In a bench tester for crimps, this part stops the terminal without squeezing the crimp while a wire of 0.8 to 4.5 mm runs out toward the clamp, and it is turned by hand to suit another size. Heights count from the arm below: its fixed 9.96 mm axle ends at 13.5 mm, under a pin whose 14 mm head is 5 mm high and carries a peg for ring terminals; a 16 mm wave washer, 0.8 mm high, presses up with 30 N; every wire lies on the 18.5 mm level; and a plate whose top is at -0.2 mm slides beneath, where no finger may enter. The clamp comes within 68 mm of the axis and needs 25 mm clear, a stall pulls with 1,500 N against the rated 500 N, and 300 are needed a year.

One holder has to suit many wires without a tool, so it is a 60 mm cup with eight slots, 0.5 to 5 mm wide. A slot passes the wire, and the wall beside it stops the terminal. The clamp stays 38 mm away.

All slots end on the 18.5 mm level. The pin's head ends there too, so a ring terminal's wire also leaves level. A 20 mm hub rests on the washer and holds the rim 2.7 mm above the sliding plate, too low for a finger.

The thickest wire pulls 7.25 mm above the cup's floor. If one slot's share of the 2.5 mm wall, 22.6 mm, takes a stall alone, it sees 1,500 × 7.25 / (22.6 × 2.5² / 6) = 462 MPa. That calls for 42CrMo4, bought at 30 HRC so that no later hardening distorts the bore. It is turned in two chuckings, slit on an indexer and chrome plated.

CAD program (FreeCAD, mm):

```python
"""Turret. z = 0 is the cup's underside, around the hub, 2.5 above the arm from which the brief counts heights."""

import FreeCAD as App
import Part
from FreeCAD import Vector

EDGE, MOUTH = 0.3, 0.5  # broken edges; lead-ins of seats and spigots
DECK_H = 60
TURRET_D = 60
TURRET_H = 28
TURRET_WALL = 2.5
TURRET_FLOOR = 11
TURRET_FILLET = 1.2
TURRET_FOOT = DECK_H + 5
TURRET_SLOTS, SLOT_DEPTH = (1.5, 2, 3, 4, 5, 0.5, 0.8, 1), 12  # anticlockwise from the one that faces the clamp
HUB_D = 20  # under the turret
WAVE_H = 0.8
AXLE_D = 10
ARM_TOP = DECK_H + 2.5
HUB_H = TURRET_FOOT - ARM_TOP - WAVE_H


def turned(points):
    """A profile of (diameter, z), revolved about z."""
    corners = [Vector(d / 2, 0, z) for d, z in points]
    profile = Part.Face(Part.makePolygon(corners + corners[:1]))
    return profile.revolve(Vector(0, 0, 0), Vector(0, 0, 1), 360)


def bore(d, depth):
    return Part.makeCylinder(d / 2, depth, Vector(0, 0, -depth))


def seat(d, depth, lead_in=MOUTH):
    """A close bore with a chamfered mouth: H7, unless a bolt goes through it."""
    mouth = Part.makeCone(d / 2, d / 2 + lead_in, lead_in, Vector(0, 0, -lead_in))
    return bore(d, depth).fuse(mouth)


inside = TURRET_D - 2 * TURRET_WALL
turret = turned([(0, -HUB_H), (HUB_D, -HUB_H), (HUB_D, 0), (TURRET_D - 2 * MOUTH, 0), (TURRET_D, MOUTH), (TURRET_D, TURRET_H - EDGE), (TURRET_D - 2 * EDGE, TURRET_H),
                 (inside + 2 * EDGE, TURRET_H), (inside, TURRET_H - EDGE), (inside, TURRET_FLOOR), (0, TURRET_FLOOR)])
floor_edges = [e for e in turret.Edges if isinstance(e.Curve, Part.Circle) and abs(e.CenterOfMass.z - TURRET_FLOOR) < 1e-3]
turret = turret.makeFillet(TURRET_FILLET, floor_edges)

axle_seat = seat(AXLE_D, HUB_H + TURRET_FLOOR, EDGE)
for place in (App.Placement(Vector(0, 0, TURRET_FLOOR), App.Rotation()),
              App.Placement(Vector(0, 0, -HUB_H), App.Rotation(Vector(1, 0, 0), 180))):
    turret = turret.cut(axle_seat.transformed(place.toMatrix()))

for k, width in enumerate(TURRET_SLOTS):
    slot = Part.makeBox(TURRET_D, width, SLOT_DEPTH, Vector(0, -width / 2, TURRET_H - SLOT_DEPTH))
    turret = turret.cut(slot.rotated(Vector(0, 0, 0), Vector(0, 0, 1), k * 360 / len(TURRET_SLOTS)))

result = turret.removeSplitter()
Part.show(result)
```
